- Job: joins a gripper's head to its motor, encloses the reducer and carries the gripper on a robot bracket. Mass counts.
- Datum: centre of the front face; depths run to the rear, y is up.
- Head: 26 mm spigot, 2.4 mm long; clocked by a 3 mm dowel at (0, 17.5).
- Motor flange: 42 mm square, 15 mm behind the datum. Four M3 screws pass from head to flange at (±18, ±18).
- Steel bearing 12 × 21 × 5, front face at 2.5.
- Carrier flange, 26 mm diameter, turns from 8.8 to 12.5.
- Ring gear, 35.97 mm diameter, starts at 12.5 and runs on into the flange. Two 2 mm pins at (±18.4, 0) hold it against 1.44 N m.
- Bracket below: M4 screws at x = ±10.5, depth 8.5, entering 6; 3 mm dowels at x = ±13, depth 3.5, 4 high. The same M4 pair on top.
- -60 to +200 °C. 200 a year.

The block has to line up head, bearing and ring gear on one axis and still be light, so it is 6061-T6, milled from both ends and anodised. It is 42 mm square, flush with the motor flange.

From the front come the 26 mm spigot bore and the bearing seat, which ends on a 1 mm lip with a 19 mm opening. The seat is bored 21.015 mm, because at -60 °C aluminium closes about 0.02 mm on a steel ring. From the rear come a 28 mm room, 1 mm clear round the carrier, and a 36 mm recess 2.6 mm deep for the front of the ring gear.

The bracket's M4 threads are 6.5 mm deep. Their drilled ends stay 1.8 mm away from the carrier's room. The dowel holes are 4.5 mm deep and only underneath, where the bracket locates. The hole for the head's dowel is reamed 0.02 mm under size, so the pin presses in and stays put.

The model, in OpenSCAD:

```openscad
// Gear housing.
//
// The origin is the centre of its front face and z runs forward, so depths are negative.
// Stations (.._AT) are measured from the face of the gripper's head, 37 mm ahead of that origin.

$fn = 96;
EPS = 0.01;

PRESS = 0.02;  // holes for pressed pins are reamed so much under size
BOND = 0.02;  // and those for bonded pins so much over
SEAT_PLAY = 0.015;  // on a bearing's seat where the ring must slide, or where aluminium closes on it in the cold
FLOAT = 0.1;  // end float of what lies between two housings
LEAD = 0.3;  // lead-in of bores, spigots and shaft ends
PITCH = [[2, 0.4], [2.5, 0.45], [3, 0.5], [4, 0.7]];
CLEAR = [[2, 2.4], [2.5, 2.9], [3, 3.4]];
B6801 = [12, 21, 5];
PLATE_T = 6;
HEAD_L = 31;
GEAR_L = 15;
NECK = 42;
NECK_R = 1.5;
HEAD_AT = -PLATE_T;
GEAR_AT = HEAD_AT - HEAD_L;
FLANGE_AT = GEAR_AT - GEAR_L;
TIE = 18;
TIES = [[TIE, TIE], [-TIE, TIE], [-TIE, -TIE], [TIE, -TIE]];
DOWEL_D = 3;
HEAD_SPIGOT = 26;
HEAD_SPIGOT_L = 2.4;
HEAD_DOWEL = [0, 17.5];
HEAD_DOWEL_IN = 4.5;
CARRIER_BEARING_AT = GEAR_AT - HEAD_SPIGOT_L - FLOAT;
RING_AT = -49.5;
RING_D = 36;
RING_PINS = [[18.4, 0], [-18.4, 0]];
RING_PIN_D = 2;
RING_PIN_DEEP = 6;
SPIGOT_ROOM = HEAD_SPIGOT_L + 0.2;
CARRIER_LIP = 19;
CARRIER_LIP_T = 1;
CARRIER_ROOM = 28;
CARRIER_SEAT = GEAR_AT - CARRIER_BEARING_AT + B6801[2];
RING_RECESS = RING_AT - FLANGE_AT + FLOAT;
// M4 for the robot's bracket
MOUNT_X = 10.5;
MOUNT_Z = -8.5;
MOUNT_DEEP = 6.5;
// two 3 H7 holes underneath locate the gripper on that bracket
MOUNT_DOWEL_X = 13;
MOUNT_DOWEL_Z = -3.5;
MOUNT_DOWEL_DEEP = 4.5;

// A face that looks towards the motor
module on_rear(z) {
    translate([0, 0, z]) rotate([180, 0, 0]) children();
}

// way is 1 for the face at +y, -1 for the one at -y
module on_side(x, z, way) {
    translate([x, way * NECK / 2, z]) rotate([-90 * way, 0, 0]) children();
}

// Cutter that goes down from z = 0
module bore(d, depth, lead = 0) {
    rotate_extrude()
        polygon([
            [0, -depth],
            [d / 2, -depth],
            [d / 2, -lead],
            [d / 2 + lead + EPS, EPS],
            [0, EPS]
        ]);
}

function core_depth(d, depth) = depth + 2 * lookup(d, PITCH);

module tapped(d, depth) {
    bore(d, depth);
    bore(d - lookup(d, PITCH), core_depth(d, depth));
}

module square_outline(size, radius) {
    offset(r = radius) square(size - 2 * radius, center = true);
}

module housing() {
    difference() {
        translate([0, 0, -GEAR_L])
            linear_extrude(height = GEAR_L) square_outline(NECK, NECK_R);

        bore(HEAD_SPIGOT, SPIGOT_ROOM, LEAD);
        translate([0, 0, -SPIGOT_ROOM])
            bore(B6801[1] + SEAT_PLAY, CARRIER_SEAT - SPIGOT_ROOM, LEAD);
        bore(CARRIER_LIP, GEAR_L + EPS);

        on_rear(-GEAR_L) {
            bore(RING_D, RING_RECESS, LEAD);
            bore(CARRIER_ROOM, GEAR_L - CARRIER_SEAT - CARRIER_LIP_T);
            for (p = RING_PINS)
                translate(p) bore(RING_PIN_D + BOND, RING_PIN_DEEP + 0.6);
        }

        for (p = TIES)
            translate(p) bore(lookup(3, CLEAR), GEAR_L + EPS);

        for (side = [1, -1], x = [MOUNT_X, -MOUNT_X])
            on_side(x, MOUNT_Z, side) tapped(4, MOUNT_DEEP);

        for (x = [MOUNT_DOWEL_X, -MOUNT_DOWEL_X])
            on_side(x, MOUNT_DOWEL_Z, -1) bore(DOWEL_D, MOUNT_DOWEL_DEEP, LEAD);

        translate(HEAD_DOWEL) bore(DOWEL_D - PRESS, HEAD_DOWEL_IN + 1, LEAD);
    }
}

housing();
```
